Last gear of a toy-sized gearmotor, 10,000 a year. It turns the wheel's shaft at up to 165 rpm and 0.086 N m, in a closed, greased case.

Measure z along the shaft from the case's joint, outward.
- Shaft: 3.96 mm, with a flat 1.5 mm from its axis that ends at z = 6.9; beyond that it is round. The gear comes on from the inner end and must not slip or wander.
- Driving pinion: 10 teeth, module 0.4, 20 degrees, profile shift +0.4, at 10.4 mm centre distance, from z = 0.7 to 6.7.
- Another gear turns just below z = 0.7, and the case's floor is at z = 7.3.
- Beyond the floor, a passage at least 7.1 mm wide leads along the shaft to a bronze bush (bore 4, outside 7 mm), whose inner face is at z = 15.9. Its seat may be slightly loose, so something on this gear has to keep it from creeping inward by more than 1 mm.

The ratio of this stage is 4.2.

The ratio asks for 42 teeth. At 10.4 mm centre distance the pinion's shift of +0.4 calls for -0.4 here. I mould it in acetal, which runs quietly on small teeth and needs little grease.

The teeth are 5.5 mm wide, from z = 1.1 to 6.6, clear of the gear below and within the pinion's length. The tooth force is 0.086 / 0.0084 = 10.2 N. The negative shift leaves the teeth only 0.67 mm thick at the root. With the whole force on one tooth near its tip, 0.85 mm above the root, that is 6 x 10.2 x 0.85 / (5.5 x 0.67^2) = 21 MPa, about a third of what acetal yields at.

The bore is 3.88 mm with a matching flat: a press of 0.08 mm holds the gear, and the flat drives. It stops where the shaft's flat ends, at z = 6.9. A ring groove leaves a web of 2 mm, so that the body cools evenly.

A sleeve of 6.4 mm runs on along the shaft to z = 15.3. It ends 0.6 mm from the bush, which can creep no farther. Its own bore is at least 4.1 mm, so it does not rub.

CAD program (build123d, mm):

```python
"""Output gear."""

import math
from build123d import *

DRAFT = 1
MODULE, PRESSURE_ANGLE, SHIFT, BACKLASH = 0.4, 20, 0.4, 0.04
OUTPUT_TEETH = 42
OUTPUT_Z = (1.1, 6.6, 6.9)
SHAFT = 4
SHAFT_PLAY = 0.04
SHAFT_FLAT = 1.5
OUTER_BUSH_Z = 15.9
GEAR_SLEEVE, GEAR_SLEEVE_BORE, GEAR_SLEEVE_END = 6.4, 4.1, OUTER_BUSH_Z - 0.6  # the output gear's sleeve keeps the outer bush in its seat
UPRIGHT = (Align.CENTER, Align.CENTER, Align.MIN)
CUT = Mode.SUBTRACT


def polar(r, angle):
    return r * math.cos(math.radians(angle)), r * math.sin(math.radians(angle))


def lean(height, angle=DRAFT):
    return height * math.tan(math.radians(angle))


def posts(spots, d, z, angle=0, mode=Mode.ADD):
    """Round bosses or holes of diameter d at z[0], which narrow toward z[1]."""
    height = abs(z[1] - z[0])
    for x, y in spots:
        with Locations(Plane((x, y, z[0]), x_dir=(1, 0, 0), z_dir=(0, 0, z[1] - z[0]))):
            if angle:
                Cone(d / 2, d / 2 - lean(height, angle), height, align=UPRIGHT, mode=mode)
            else:
                Cylinder(d / 2, height, align=UPRIGHT, mode=mode)


def turned(*points):
    """A body of revolution about z through (radius, z) points."""
    with BuildPart() as body:
        with BuildSketch(Plane.XZ):
            Polygon(*points, align=None)
        revolve(axis=Axis.Z)
    return body.part


def half_tooth(teeth, shift, r):
    """Half the angle of an involute tooth at radius r, in degrees."""
    involute = lambda a: math.tan(a) - a
    pressure = math.radians(PRESSURE_ANGLE)
    base = MODULE * teeth / 2 * math.cos(pressure)
    thickness = MODULE * (math.pi / 2 + 2 * shift * math.tan(pressure)) - BACKLASH
    return math.degrees(thickness / (MODULE * teeth) + involute(pressure) - involute(math.acos(min(base / r, 1))))


def tip_radius(teeth, shift):
    return MODULE * (teeth / 2 + 1 + shift)


def gear_outline(teeth, shift):
    """Spur teeth, one of them on +x."""
    tip = tip_radius(teeth, shift)
    root = tip - 2.25 * MODULE
    radii = [root + (tip - root) * k / 6 for k in range(7)]
    foot = half_tooth(teeth, shift, root)
    with BuildSketch() as outline:
        with BuildLine():
            for k in range(teeth):
                middle, following = 360 * k / teeth, 360 * (k + 1) / teeth
                rising, falling = ([polar(r, middle + s * half_tooth(teeth, shift, r)) for r in radii] for s in (-1, 1))
                Spline(*rising)
                ThreePointArc(rising[-1], polar(tip, middle), falling[-1])
                Spline(*falling)
                ThreePointArc(falling[0], polar(root, (middle + following) / 2), polar(root, following - foot))
        make_face()
    return outline.sketch


def toothed(teeth, shift, z):
    extrude(gear_outline(teeth, shift).moved(Pos(0, 0, z[0])), amount=z[1] - z[0], dir=(0, 0, 1))


WEB_R = (3.9, 6.1)

with BuildPart() as part:
    toothed(OUTPUT_TEETH, -SHIFT, OUTPUT_Z[:2])
    posts([(0, 0)], 2 * WEB_R[0], OUTPUT_Z[1:])
    add(turned((WEB_R[0], OUTPUT_Z[1]), (WEB_R[0] + 0.1, OUTPUT_Z[0] + 2), (WEB_R[1] - 0.1, OUTPUT_Z[0] + 2), (WEB_R[1], OUTPUT_Z[1])), mode=CUT)
    with BuildSketch(Plane.XY.offset(OUTPUT_Z[0])):  # pressed on, and driven by the flat
        Circle((SHAFT - SHAFT_PLAY - 0.08) / 2)
        with Locations((SHAFT_FLAT, 0)):
            Rectangle(SHAFT, SHAFT, align=(Align.MIN, Align.CENTER), mode=CUT)
    extrude(amount=OUTPUT_Z[2] - OUTPUT_Z[0], mode=CUT)
    posts([(0, 0)], GEAR_SLEEVE, (OUTPUT_Z[2], GEAR_SLEEVE_END), 0.6)
    posts([(0, 0)], GEAR_SLEEVE_BORE + 2 * lean(GEAR_SLEEVE_END - OUTPUT_Z[2], 0.6), (GEAR_SLEEVE_END, OUTPUT_Z[2]), 0.6, CUT)

result = part.part
```
